- Covers the ribs and the axle screw of a grill cart's wheel, and keeps dirt out.
- Datum: the wheel's inner face on its axis, z outward.
- The polypropylene rim ends at z = 22. Its inside radius is 91.0 there and 90.8 at z = 16.5. A groove of radius 91.3 lies between z = 15.5 and 16.5. Below it the radius falls evenly to 90.6 at z = 14.
- The wheel's ribs rise to z = 13. The axle screw's head, 12 mm across, rises to z = 19.7.
- Nothing may stand out beyond z = 23.
- No load except knocks and hosing down; sun and frost.
- 20,000 a year, fitted after the axle screw is tightened.

The rim already has a groove, so the cap can snap in without screws. It is injection moulded in polypropylene, like the wheel, so both move alike with temperature. Plain polypropylene turns brittle in sun and frost, so the grade must be an impact copolymer with UV stabiliser.

The face is a 1.8 mm disc, flush with the rim at z = 22. Its inner side lies at z = 20.2 and clears the axle screw by 0.5 mm.

A skirt reaches down to z = 14.3 and carries a bead of 91.2 mm radius. To pass the 90.8 mm lip the bead must shrink by 0.4 mm, or 0.44 % of its radius, which polypropylene takes easily. A slope below the bead leads it in, and a square step above it holds it in the groove.

The bead is the widest point of the cap. The mould parts there and opens straight, without slides.

The model, in FreeCAD:

```python
"""Wheel cap."""

import FreeCAD as App
import Part
from FreeCAD import Vector

WHEEL_D = 190
WHEEL_W = 22
BEAD_Z = 16


def make_wheel_cap():
    r = WHEEL_D / 2
    # its bead snaps into the rim's groove
    points = [(0, WHEEL_W), (0, WHEEL_W - 1.8), (r - 6.2, WHEEL_W - 1.8), (r - 6, 14.3), (r - 4.6, 14.3), (r - 3.8, BEAD_Z - 0.4),
              (r - 3.8, BEAD_Z + 0.4), (r - 4.3, BEAD_Z + 0.4), (r - 4.4, WHEEL_W), (0, WHEEL_W)]
    profile = Part.Face(Part.makePolygon([Vector(x, 0, z) for x, z in points]))
    cap = profile.revolve(Vector(0, 0, 0), Vector(0, 0, 1), 360)
    corner = [e for e in cap.Edges
              if isinstance(e.Curve, Part.Circle) and abs(e.Curve.Radius - (r - 6.2)) < 1e-4]
    return cap.makeFillet(0.8, corner)


result = make_wheel_cap()
Part.show(result)
```
